- Purpose: one shaft that moves two parcel jaws apart and together, equally, under a drone.
- Datum: its middle; distances run along the axis, the same both ways unless stated.
- Acetal jaws, 16 mm thick, will be tapped to suit. Inner faces at 43 mm shut, 61 mm open.
- End blocks from 78 to 86 mm, with bushes of 4.02 mm bore, whose flanges stand 0.75 mm inward.
- Drive end only: a coupling from 87 mm, bore 4 mm and 8 mm deep, with a set screw at 91 mm.
- Drive: 250 rpm, 0.08 N m rated.
- Full stroke in under 5 s, with 30 N on each jaw.
- The jaws must stay put without power.
- Room: 8 mm round the axis.
- Rain, no grease.
- 300 a year.

Opposite threads on one shaft move both jaws equally with one motor. The stroke is 18 mm, and 5 s at 250 rpm is 21 turns, so the lead must exceed 0.86 mm. M6 has 1 mm: 18 turns, 4.3 s. Its lead angle is only 3.4°, so the jaws can't drive it back. With a friction of 0.2, two jaws at 30 N take about 0.047 N m, within the rating.

The screw is turned from 7.94 mm stainless 303 bar, which cuts freely and needs no plating. The middle 86 mm keeps the bar's full size, and its shoulders stop the jaws when shut. Beside each shoulder, a 4.6 mm relief, 2.65 mm long, lets the threading tool run out.

The threads end at 77.15 mm, 0.1 mm from each bush's flange, which sets the end play. The journals are 3.97 mm, thinner than the thread's core, so jaws and bushes pass over them. The drive end reaches 94.5 mm, with a flat 0.5 mm deep from 88 mm for the set screw.

The part in CadQuery (millimetres):

```python
"""Jaw screw. Along z; the upper thread is right-handed, the lower left-handed. The upper end has a flat for the coupling's set screw."""

import cadquery as cq

JAW_Y = 43
JAW_T = 16
JAW_TRAVEL = 18
BLOCK_Y = JAW_Y + JAW_T + JAW_TRAVEL + 1
BLOCK_T = 8
SCREW_D = 6
SCREW_BAR = 7.938
JOURNAL_D = 4
COUPLING_L = 16
COUPLING_Y = BLOCK_Y + BLOCK_T + 1
SCREW_END, SCREW_RELIEF, SCREW_CORE, JOURNAL_PLAY = BLOCK_Y - 0.85, 2.65, 4.6, 0.03
SCREW_TAIL, FLAT_FROM, FLAT_DEPTH = COUPLING_Y + COUPLING_L / 2 - 0.5, COUPLING_Y + 1, 0.5


def half_section(*points):
    """A turned profile of (radius, height) points."""
    return cq.Workplane("XZ").polyline(points).close()


r, core, journal = SCREW_D / 2, SCREW_CORE / 2, (JOURNAL_D - JOURNAL_PLAY) / 2
half = [(SCREW_BAR / 2, JAW_Y), (core, JAW_Y), (core, JAW_Y + SCREW_RELIEF), (r, JAW_Y + SCREW_RELIEF), (r, SCREW_END - 0.5), (r - 0.5, SCREW_END), (journal, SCREW_END)]
upper, lower = ([*half, (journal, end - 0.3), (journal - 0.3, end), (0, end)] for end in (SCREW_TAIL, BLOCK_Y + BLOCK_T))
screw = half_section(*((r, -z) for r, z in reversed(lower)), *upper).revolve(360, (0, 0, 0), (0, 1, 0))
flat = (
    cq.Workplane("XY", origin=(0, FLAT_DEPTH - journal - 1, FLAT_FROM))
    .box(JOURNAL_D, 1, COUPLING_L, centered=(True, False, False))
)

result = screw.cut(flat)
```
